Behind the brake in each of a robot arm's four smaller joints sit an encoder and a circuit board. This part holds both. Zero is the shoulder on the motor case where it stands.

- Motor case: centring step 29.36 mm across, 1 mm high.
- Brake: 29 mm across, up to 9 mm.
- Encoder ring: turns, 21 mm across, top at 10 mm.
- Encoder reader: 22 mm disc, from 10.4 to 12.2 mm. The 0.4 mm gap matters. Its plug, 2 × 4 mm, points back at 8.1 mm radius and 180°; a 2 mm key stands opposite.
- Board: 34 mm, underside at 15 mm, three M2 screws on a 26 mm circle at 60, 180 and 300°, which run through into the case. Its socket for the reader's plug, 2.5 × 4.5 mm, hangs down to 13 mm.
- A rubber cable bush, 8.5 × 1.5 mm, is squeezed in on the axis behind the reader.
- Motor leads come out sideways at 120°.

The board's motor bridge, 1 mm high, hangs under it at 11 mm radius and 115°. It gives off 1.5 W, which must reach the case through a soft pad, 7 × 5 mm, of 6 W/mK. 1,200 a year.

A cup that stands over the brake does all these jobs, and turning sets the reader's depth and centre in one clamping. I take 6061 for its conductivity. The bridge sits over the leads' window, so its heat must go round the rim before it can go down. I count 9 mm of rim, 20 mm² each way, then only the nearest 10 mm of wall on either side, 36 mm² in all, over some 10 mm: 1.5 × 0.009 / (167 × 0.00004) + 1.5 × 0.010 / (167 × 0.000036) = 4.5 K at most. The pad, squeezed to 0.9 mm, adds 1.5 × 0.0009 / (6 × 0.000035) = 6.4 K.

The cup is 33 mm outside and 29.4 mm inside, so it fits the case's step and clears the brake. The reader is bonded in a 22.03 mm pocket whose floor lies 12.2 mm up, which gives the 0.4 mm gap. A 2 mm hole takes its key, and a 5.5 mm window lets the plug through.

The deck's top is at 13.1 mm, so only 1.9 mm is left for the heat pad and the bridge under the board. Three posts, 4.6 mm across, carry the board at 15 mm, and the long screws pass through them. A small hub in the middle has an 8 mm bore that squeezes the bush. An 8 mm window in the wall passes the leads.

CAD program (CadQuery, mm):

```python
"""Small board carrier. z = 0 is the back of the brake, 9 mm above the shoulder on the motor case."""

import math
import cadquery as cq

EDGE = 0.3  # lead-in chamfer
BOND = 0.03  # play of a bonded seat
CLEAR = {1.6: 1.8, 2: 2.2, 2.5: 2.7, 3: 3.4}
REAR_BUSH_SEAT = 8
LEAD_WINDOW = 8
BOARD_PCD = 26
BOARD_ANGLES = (60, 180, 300)
READER_D = 22
READER_TOP = 3.2
READER_KEY_D = 2
READER_PLUG_R = 8.1
READER_PLUG_ANGLE = 180
READER_WINDOW = 5.5
CARRIER_D, CARRIER_BORE, CARRIER_PILOT, CARRIER_DECK, CARRIER_H = 33, 29.4, 1, 4.1, 6
CARRIER_POST_D, CARRIER_HUB_D, CARRIER_HUB_H = 4.6, 10, 5.2
BRAKE_L = 8
MOTOR_ANGLE = 120


def polar(r, angle):
    return (r * math.cos(math.radians(angle)), r * math.sin(math.radians(angle)))


def circle_of(pcd, angles):
    """Places on a bolt circle, at the given angles or so many evenly spaced."""
    if isinstance(angles, int):
        angles = [360 * k / angles for k in range(angles)]
    return [polar(pcd / 2, angle) for angle in angles]


def half_section(*corners):
    """Sketch to revolve about z, from corners (diameter, z) or (diameter, z, chamfer)."""
    spots, points = [cq.Vector(c[0] / 2, c[1]) for c in corners], []
    for k, corner in enumerate(corners):
        neighbours = (spots[k - 1], spots[(k + 1) % len(spots)])
        points += [spots[k] + (n - spots[k]).normalized() * corner[2] for n in neighbours] if len(corner) > 2 else [spots[k]]
    return cq.Workplane("XZ").polyline(points).close()


foot, ceiling = -BRAKE_L - CARRIER_PILOT, 0.4
posts = circle_of(BOARD_PCD, BOARD_ANGLES)

lead_window = (
    cq.Workplane("XY")
    .box(LEAD_WINDOW, LEAD_WINDOW, BRAKE_L, centered=(True, True, False))
    .translate((CARRIER_D / 2, 0, foot))
    .rotate((0, 0, 0), (0, 0, 1), MOTOR_ANGLE)
)

carrier = (
    half_section((CARRIER_BORE, foot, EDGE), (CARRIER_D, foot), (CARRIER_D, CARRIER_DECK), (CARRIER_HUB_D, CARRIER_DECK), (CARRIER_HUB_D, CARRIER_HUB_H),
                 (REAR_BUSH_SEAT, CARRIER_HUB_H, EDGE), (REAR_BUSH_SEAT, READER_TOP), (READER_D + BOND, READER_TOP), (READER_D + BOND, ceiling, EDGE),
                 (CARRIER_BORE, ceiling))
    .revolve(360, (0, 0, 0), (0, 1, 0))
    .union(cq.Workplane("XY", origin=(0, 0, CARRIER_DECK)).pushPoints(posts).circle(CARRIER_POST_D / 2).extrude(CARRIER_H - CARRIER_DECK))
    .copyWorkplane(cq.Workplane("XY", origin=(0, 0, CARRIER_H)))
    .pushPoints(posts).hole(CLEAR[2])
    .pushPoints([polar(READER_PLUG_R, READER_PLUG_ANGLE)]).hole(READER_WINDOW)
    .pushPoints([polar(-READER_PLUG_R, READER_PLUG_ANGLE)]).hole(READER_KEY_D)
    .cut(lead_window)
)

result = carrier
```
